- Job: keep a pack of disc springs centred round a tie rod, and stop the pack before its discs go flat.
- Datum: upper face of the spring seat, z up along the rod.
- Seat: hardened steel ring, 2.5 mm thick, bore 27.5 mm, lying on a plate with a 28 mm hole. The part must stay fixed in it.
- Rod: 24 mm; the part slides along it.
- Springs: 24 discs, bore 30.5 mm, in six groups of 15 mm; 90 mm high as fitted. Each group has 1 mm left to flat.
- Above: a collar with a spigot, 30 mm outside and 24.5 mm inside, which reaches down to z = 77.6 mm and guides the top group.
- The seat may rise 3.6 mm towards the collar.
- Load: at the stop, allow a twelfth of the 110 kN gas force at proof, 9.2 kN.
- Greased, in dry air, 5 to 80 °C.
- Quantity: 1,200 a year.

One tube does both jobs: its outside guides the discs and its end is the stop. It is sawn from drawn 304 tube, 30 × 2.6 mm, whose outside stays as drawn. Only the ends and the foot are turned.

- **Guiding.** 30 mm in the discs' 30.5 mm bore leaves 0.25 mm a side. The 24.8 mm bore clears the rod by 0.4 mm a side.
- **Stop.** The tube stands 74 mm above the seat, so it meets the spigot after 77.6 − 74 = 3.6 mm. Each of the six groups then gives 0.6 mm of the 1 mm it has left. The tube reaches into the fifth group, and the spigot guides the sixth.
- **Foot.** It is turned to 27.56 mm, a press fit of 0.06 mm in the seat. At 2.3 mm long it ends inside the seat and can't catch the plate below.

The shoulder, the smallest bearing face at about 110 mm², carries 9,200 / 110 = 84 MPa at the stop, well below yield.

The model, in FreeCAD:

```python
"""Guide tube. Its shoulder meets the seat at z = 0; the discs are stacked on it, greased."""

import FreeCAD as App
import Part
from FreeCAD import Vector

EDGE_BREAK = 0.5
TUBE_D, TUBE_WALL, TUBE_L = 30, 2.6, 74  # the tube guides five groups and the collar's spigot the sixth, also when slack
SEAT_BORE, SEAT_PRESS, TUBE_FOOT = 27.5, 0.06, 2.3  # the tube's foot is pressed into the seat, up to its shoulder


def end_edges(piece):
    """The edges of its lowest and its highest face."""
    lowest, *_, highest = sorted(piece.Faces, key=lambda f: f.CenterOfMass.z)
    return lowest.Edges + highest.Edges


tube = Part.makeCylinder(TUBE_D / 2, TUBE_L)
foot = Part.makeCylinder((SEAT_BORE + SEAT_PRESS) / 2, TUBE_FOOT, Vector(0, 0, -TUBE_FOOT))
tube = tube.fuse(foot).removeSplitter()
tube = tube.makeChamfer(EDGE_BREAK, end_edges(tube))
bore = Part.makeCylinder(TUBE_D / 2 - TUBE_WALL, TUBE_L + TUBE_FOOT + 2, Vector(0, 0, -TUBE_FOOT - 1))
tube = tube.cut(bore)

result = tube
Part.show(result)
```
